- Joins a sliding nut to the bracket at the root of a powered prosthetic thumb. The nut pushes through it to close the thumb.
- Pin centres: 10 mm apart.
- Nut end: hardened 2 mm pin, fixed in the nut, in a 1.8 mm slot whose floor is 2.7 mm from the pin's centre.
- Bracket end: plain hardened 2.5 mm pin in a 1.8 mm slot, floor 3.6 mm away. It turns in the bracket, and nothing there stops it sliding out.
- Load: 170 N at motor stall, 480 N when the thumb's tip is pushed hard.
- The thrust bearing behind the nut is rated 640 N and is costly to reach. This part must give way first.
- Greased, but splashes may get in. 500 a year.

This is the drive's fuse, so its weakest section has to lie between 480 and 640 N. I cut it by laser from hard-rolled 1.52 mm phosphor bronze, which fits the 1.8 mm slots, resists damp and runs on a hardened pin without a bush.

Two hollows of 3 mm radius narrow the middle to 0.7 mm. That leaves 1.06 mm²: 160 MPa at stall and about 450 in a hard push. I estimate that it gives way at 500 to 600 N, and a batch should be crushed to confirm it. Soft sheet would yield at about the stall load, so the order must name the hard temper.

That estimate is for a waist of exactly 0.7 mm. A laser's usual ±0.1 mm would spread it to about 430 to 690 N, past both limits. So each waist must be gauged, and only those of 0.68 to 0.72 mm used: they give way at about 485 to 615 N.

Both eyes have a radius of 2.2 mm, which clears the nearer slot floor by 0.5 mm. The weaker eye still has 2.9 mm² beside its hole, so the waist goes first. One hole is reamed to 2.03 mm, to turn on the nut's pin. The other is reamed to 2.48 mm and grips the loose pin, which keeps it in the bracket.

The part in build123d (millimetres):

```python
"""Thumb drive link."""

import math
from build123d import *

PIVOT_D, PIN_D, RUN, PRESS = 2.5, 2, 0.03, 0.02   # hardened pins, m6; holes are reamed so much over or under
LINK_T = 1.52
EYE_R = 2.2
THUMB_DRIVE_LINK_L = 10
THUMB_LINK_WAIST = 0.7
CUT = Mode.SUBTRACT
PLAN = Plane.XY
Z = Vector(0, 0, 1)


def polar(r, angle, about=(0, 0)):
    return about[0] + r * math.cos(math.radians(angle)), about[1] + r * math.sin(math.radians(angle))


def bearing(a, b):
    return math.degrees(math.atan2(b[1] - a[1], b[0] - a[0]))


def closed(runs):
    """A face from points and three-point arcs, joined by lines."""
    edges = []
    for run, after in zip(runs, runs[1:] + runs[:1]):
        if len(run) == 3:
            edges.append(Edge.make_three_point_arc(*run))
        if math.dist(run[-1], after[0]) > 1e-6:
            edges.append(Edge.make_line(run[-1], after[0]))
    return Face(Wire(edges))


def belt(*discs):
    """A sketch drawn tight round discs (x, y, radius), anticlockwise; a negative radius is a hollow."""
    ways = [bearing(a, b) + math.degrees(math.asin((a[2] - b[2]) / math.dist(a[:2], b[:2]))) for a, b in zip(discs, discs[1:] + discs[:1])]
    runs = []
    for (x, y, r), come, go in zip(discs, ways[-1:] + ways[:-1], ways):
        sweep = (go - come) % 360 - (360 if r < 0 else 0)
        runs.append([polar(r, come - 90 + sweep * k / 2, (x, y)) for k in range(3)] if r else [(x, y)])
    return closed(runs)


def pad(sketch, plane, start, end, mode=Mode.ADD):
    """Extrudes a sketch between two offsets of a plane."""
    extrude(plane.offset(start) * sketch, amount=end - start, dir=plane.z_dir, mode=mode)


def rod(at, way, d, length, mode=Mode.ADD):
    add(Solid.make_cylinder(d / 2, length, Plane(origin=at, z_dir=way)), mode=mode)


def hole(at, way, d, depth):
    rod(at, way, d, depth, CUT)


length = THUMB_DRIVE_LINK_L
eye = EYE_R
bore = PIVOT_D - PRESS
width = THUMB_LINK_WAIST

r = 3
waist = width / 2 + r
with BuildPart() as part:
    pad(belt((0, 0, EYE_R), (length / 2, -waist, -r), (length, 0, eye), (length / 2, waist, -r)), PLAN, 0, LINK_T)
    hole((0, 0, 0), Z, PIN_D + RUN, LINK_T)
    hole((length, 0, 0), Z, bore, LINK_T)

result = part.part
```
